Where two links of a robot arm meet, a split clamp ring lies in a groove between their shells. Its slits and screw holes must be covered against coolant and oil.

- Clamp ring: 143 mm outside diameter, 13 mm wide, in the middle of the groove.
- Groove: 14 mm between two flat shoulders; the shells are 146 mm in diameter, but for one of 144 mm.
- At one of the three places, one shoulder turns against the clamp ring at up to 150°/s. Friction there should stay low.
- The cover comes off by hand for service and goes back over the shell.
- It should lie flush with the 146 mm shells.
- 900 a year.

An endless rubber ring has no joint to leak. It stretches over the 146 mm shell by only 2%. NBR withstands oil and coolant, and compression moulding forms the whole section in one simple tool.

The band is 1.5 mm thick on a 143 mm bore, so its outside is level with the 146 mm shells. Its body is 13.5 mm wide and stays 0.25 mm off each shoulder. A body that filled the groove would rub over its whole edge.

Only a thin lip at each inner edge touches. Unstressed, the lips reach 14.6 mm from tip to tip, so each presses 0.3 mm on its shoulder. A notch 0.5 mm deep behind each lip lets it bend. Grease on the lips lowers friction at the turning place; I estimate 1.3 N·m there, still to be tested.

The model, in CadQuery:

```python
"""Medium band."""

import cadquery as cq

BAND = 1.5
RUNNING_GAP = 0.5
LIP_PRESS, LIP_NOTCH, LIP_ROOT = 0.3, 0.5, 0.7  # the sealing lip under each edge of a band

r, gap = 73, 7

half, inner, tip = gap - RUNNING_GAP / 2, r - BAND, gap + LIP_PRESS
side = [(r, half - 0.4), (r - 0.4, half), (inner + 0.2, tip), (inner, tip - 0.2), (inner + LIP_NOTCH, half - LIP_ROOT), (inner, half - LIP_ROOT)]

result = (
    cq.Workplane("XZ")
    .polyline(side + [(x, -z) for x, z in side[::-1]])
    .close()
    .revolve(360, (0, 0), (0, 1))
)
```
